This is the left half of the outer box of a telescopic boom on an inspection truck; it meets a mirrored half at the boom's middle plane. A sliding box of 270 x 310 mm runs inside on corner pads and needs 10 mm all round; measured from the pivot, its rear end stands 190 mm ahead when closed and travels 1,100 mm, while a 120 mm pivot boss crosses the box 80 mm below its centreline, between turret plates 318 mm apart. The whole box takes 45 kN m of bending 1,380 mm ahead of the pivot and 52 kN m of twist, outdoors; ten are needed a year.

Twist asks for a closed box, and the pads need whole corners to run in. I press each half as a channel and put the seams in the middle of the top and bottom, away from the pads.

The inner box and its gap set the inside at 290 x 330 mm. With a 5 mm wall the box is 300 x 340, which leaves 9 mm to each turret plate for local reinforcement. Bending gives 70 MPa and the twist 53 MPa of shear, modest for S355.

The channel runs from 110 mm behind the pivot to 2,270 ahead of it. At full stroke the sliding box still has 980 mm inside. The boss's hole is 120.2 mm, cut by laser before bending, so the boss slips in for welding.

The part in FreeCAD (millimetres):

```python
"""First boom left."""

import math
import FreeCAD as App
import Part
from FreeCAD import Vector

AXIS_RISE = 80  # first boom's centre line over its pin
width, depth, wall, heel, mouth = 300, 340, 5, -110, 2270
CORNER_R = 20
BOSS_D = 120


def skin(inset):
    """One skin of the bent sheet, from the lower lip round to the upper lip."""
    y, z, radius = -width / 2 + inset, depth / 2 - inset, CORNER_R - inset
    bend = radius * (1 - math.sqrt(0.5))
    a = Vector(heel, 0, -z)
    b = Vector(heel, y + radius, -z)
    c = Vector(heel, y, -z + radius)
    d = Vector(heel, y, z - radius)
    e = Vector(heel, y + radius, z)
    f = Vector(heel, 0, z)
    return [
        Part.LineSegment(a, b).toShape(),
        Part.Arc(b, Vector(heel, y + bend, -z + bend), c).toShape(),
        Part.LineSegment(c, d).toShape(),
        Part.Arc(d, Vector(heel, y + bend, z - bend), e).toShape(),
        Part.LineSegment(e, f).toShape(),
    ]


def channel():
    upper = Part.LineSegment(Vector(heel, 0, depth / 2), Vector(heel, 0, depth / 2 - wall)).toShape()
    lower = Part.LineSegment(Vector(heel, 0, -depth / 2 + wall), Vector(heel, 0, -depth / 2)).toShape()
    return Part.Face(Part.Wire([*skin(0), upper, *reversed(skin(wall)), lower]))


def make_first_boom_left():
    part = channel().extrude(Vector(mouth - heel, 0, 0))
    hole = Part.makeCylinder((BOSS_D + 0.2) / 2, width, Vector(0, 0, -AXIS_RISE), Vector(0, -1, 0))
    return part.cut(hole)


result = make_first_boom_left()
Part.show(result)
```
